On this bolt cutter, wear of the edges is taken up by moving one jaw's tail bolt outward. The arm that carries that bolt is yours.

Datum is the arm's pivot on the handle's head, a 6 mm rivet with 16 mm between its heads; y runs along the arm, x outward. The head is 10 mm thick where the arm sits. The tail bolt is at y = 43.5, with a 7.9 mm shoulder 16 mm long, and the jaw's tail on it is 8 mm thick with an 8.5 mm radius.

An M6 adjusting screw at y = 27 works from outside and pushes on the head at x = -9.3. An M6 lock screw at y = 9 passes through the arm into a thread in the head. The arm must swing at least 2 mm outward at the tail bolt. The rated cut pushes that bolt inward with 6.1 kN, and a cut at the jaws' tips with up to 11.2 kN. We build 60,000 cutters a year, one arm in each, for outdoor use.

The arm has to straddle both the head and the jaw's tail and still offer a back for two screws, so it is a channel. C45 is drop forged 16 mm thick, drilled and tapped from the back, slotted, reamed, toughened to 35 HRC and painted.

The slot is 10.3 mm wide over the head and narrows to 8.3 mm for the jaw. This leaves cheeks of 2.85 mm at the rivet and 3.85 mm at the tail bolt, where the cut comes in.

The adjusting screw carries 6.1 × 43.5 / 27 = 9.8 kN in the rated cut and up to 11.2 × 43.5 / 27 = 18 kN in a cut at the tips, so its thread needs depth. The back thickens toward it and is 7.4 mm there, 1.2 times the screw's diameter. Its outer face is milled flat, 8.7 mm from the rivet's line, as a seat for the lock screw's washer.

The lock screw's hole is 7 mm. Its 0.5 mm of clearance is used up first at that outer face, which lets the arm swing 3.2°, which is 2.4 mm at the tail bolt.

The model, in OpenSCAD:

```openscad
// Adjusting arm.

$fn = 96;

HINGE_D = 8;
FORK_GAP = 8.3;
FORK_T = 16;
EYE_R = 9.2;
DRAFT = 7;
EDGE_R = 1.5;
SCREW_D = 6;
ARM_L = 43.5;
ARM_BACK_X = 8.7;
ARM_OUTLINE = [[0, 0, 8.6], [2, 6, 8.6], [1.4, 36, EYE_R], [0, ARM_L, EYE_R]];
ARM_WEB = [[6.2, 2.5], [12, 2.5], [12, 33.5], [0, 33.5]]; // the back of the channel, 1.2 d thick at the adjusting screw
CHANNEL_W = 10.3;
RUN_OUT_AT = [-26.6, 5.8]; // where the channel narrows to the fork for the jaw
RUN_OUT_R = 31.5;
RIVET_HOLE = 6.1;
ADJUST_Y = 27;
LOCK_Y = 9;
LOCK_HOLE = 7;

EDGE_STEPS = 16;

// A round boss of radius r at z = 0, with drafted side and rounded top edge.
module forged_boss(r, height) {
    edge_z = height - EDGE_R;
    edge_x = r - edge_z * tan(DRAFT) - EDGE_R / cos(DRAFT);
    rotate_extrude()
        polygon(concat(
            [[0, 0], [r, 0]],
            [for (i = [0 : EDGE_STEPS])
                let (a = DRAFT + (90 - DRAFT) * i / EDGE_STEPS)
                [edge_x + EDGE_R * cos(a), edge_z + EDGE_R * sin(a)]],
            [[0, height]]
        ));
}

// The solid bounded by these circles and the tangents between them.
module forged_half(circles, thickness) {
    hull()
        for (c = circles)
            translate([c[0], c[1], 0])
                forged_boss(c[2], thickness / 2);
}

module arm_forging() {
    hull() {
        forged_half(ARM_OUTLINE, FORK_T);
        mirror([0, 0, 1]) forged_half(ARM_OUTLINE, FORK_T);
    }
}

module back() {
    translate([ARM_BACK_X, -2 * ARM_L, -FORK_T])
        cube([EYE_R, 4 * ARM_L, 2 * FORK_T]);
}

module web() {
    linear_extrude(2 * CHANNEL_W, center = true)
        polygon(ARM_WEB);
}

module fork_gap() {
    cube([4 * EYE_R, 3 * ARM_L, FORK_GAP], center = true);
}

module channel() {
    cube([4 * EYE_R, 2 * (LOCK_Y + SCREW_D / 2), CHANNEL_W], center = true);
    translate(RUN_OUT_AT)
        cylinder(h = CHANNEL_W, r = RUN_OUT_R, center = true, $fn = 360);
}

module arm() {
    difference() {
        arm_forging();
        back();
        difference() {
            union() {
                fork_gap();
                channel();
            }
            web();
        }
        for (hole = [[0, RIVET_HOLE], [ARM_L, HINGE_D]])
            translate([0, hole[0], 0])
                cylinder(h = 2 * FORK_T, d = hole[1], center = true);
        for (hole = [[LOCK_Y, LOCK_HOLE], [ADJUST_Y, SCREW_D]])
            translate([0, hole[0], 0])
                rotate([0, 90, 0])
                    cylinder(h = 4 * EYE_R, d = hole[1], center = true);
    }
}

arm();
```
